A servo motor's stator has twelve separate-looking teeth inside a closed outer ring. This sheet is one layer of that ring, which returns the magnetic flux and holds the teeth in the housing.

Measured from the motor's axis:
- Teeth every 30°, starting at 0°, each 6.4 mm wide and ending on a flat at 33.81 mm. Wound coils fill the space up to 32.7 mm.
- Aluminium housing with a 74 mm bore, which grows 0.04 mm more than the steel when hot.
- A 3 mm dowel in the housing at 270°, its tip at 36.2 mm, sets the angle.
- A plastic ring on the end face needs two more keying places, at 30° and 150°.

The stack is 35 mm long. Flux alternates at 250 Hz and peak torque is 6 N m. At 5,000 motors a year, the number of sheets follows from the thickness chosen.

At 250 Hz, thin sheet keeps eddy losses down. I take 0.35 mm M270-35A, one hundred to a stack, which makes 500,000 sheets a year. That is work for a progressive die, and bonding varnish joins the stack.

The outside is 74.1 mm. Shrunk into a 74 mm bore, it has 0.1 mm of interference and keeps about 0.06 when the housing is hot.

Each tooth enters a groove 6.44 mm wide and 1 mm deep. The groove's floor at 33.8 mm presses on the tooth by 0.01 mm, which closes the magnetic joint. Flats at 32.8 mm between the grooves clear the coils.

A tooth's flux splits two ways, so each side of the ring needs about half of 6.4 mm. It has 3.1 mm at the groove corners.

The notches are 3.1 mm wide for the dowel and 2 mm for the plastic ring. They lie behind tooth centres, where the flux divides, and their floor at 36 mm clears the dowel's tip by 0.2 mm.

The model, in build123d:

```python
"""Stator yoke lamination."""

from math import cos, radians, sin, tan
from build123d import *

STATOR_D = 74
DOWEL_D = 3
LAMINATION_T = 0.35
TEETH = 12
SHRINK = 0.1  # the housing outgrows the core by 0.04 at full heat
TOOTH_W = 6.4
YOKE_AT = 32.8
ROOT_AT = 33.8
ROOT_PLAY = 0.04
NOTCHES, NOTCH_FLOOR = {270: DOWEL_D + 0.1, 30: 2, 150: 2}, 36  # angle and width: the widest runs on the housing's dowel, and all three key the plastic ring


def spun(point, angle):
    """A point turned about the origin."""
    c, s = cos(radians(angle)), sin(radians(angle))
    return (point[0] * c - point[1] * s, point[0] * s + point[1] * c)


SLOT_ANGLE = 180 / TEETH


def yoke_corners():
    """The yoke's inside, with a groove for each tooth."""
    side = (TOOTH_W + ROOT_PLAY) / 2
    tooth = [(YOKE_AT, -side), (ROOT_AT, -side), (ROOT_AT, side), (YOKE_AT, side), (YOKE_AT, YOKE_AT * tan(radians(SLOT_ANGLE)))]
    return [spun(corner, 2 * SLOT_ANGLE * k) for k in range(TEETH) for corner in tooth]


def notch_corners(angle, play=0.0, end=STATOR_D / 2 + 1):
    side, floor = NOTCHES[angle] / 2 - play, NOTCH_FLOOR + play
    return [spun(corner, angle) for corner in ((floor, -side), (end, -side), (end, side), (floor, side))]


with BuildPart() as lamination:
    with BuildSketch():
        Circle((STATOR_D + SHRINK) / 2)
        for corners in (yoke_corners(), *map(notch_corners, NOTCHES)):
            Polygon(*corners, align=None, mode=Mode.SUBTRACT)
    extrude(amount=LAMINATION_T)

result = lamination.part
```
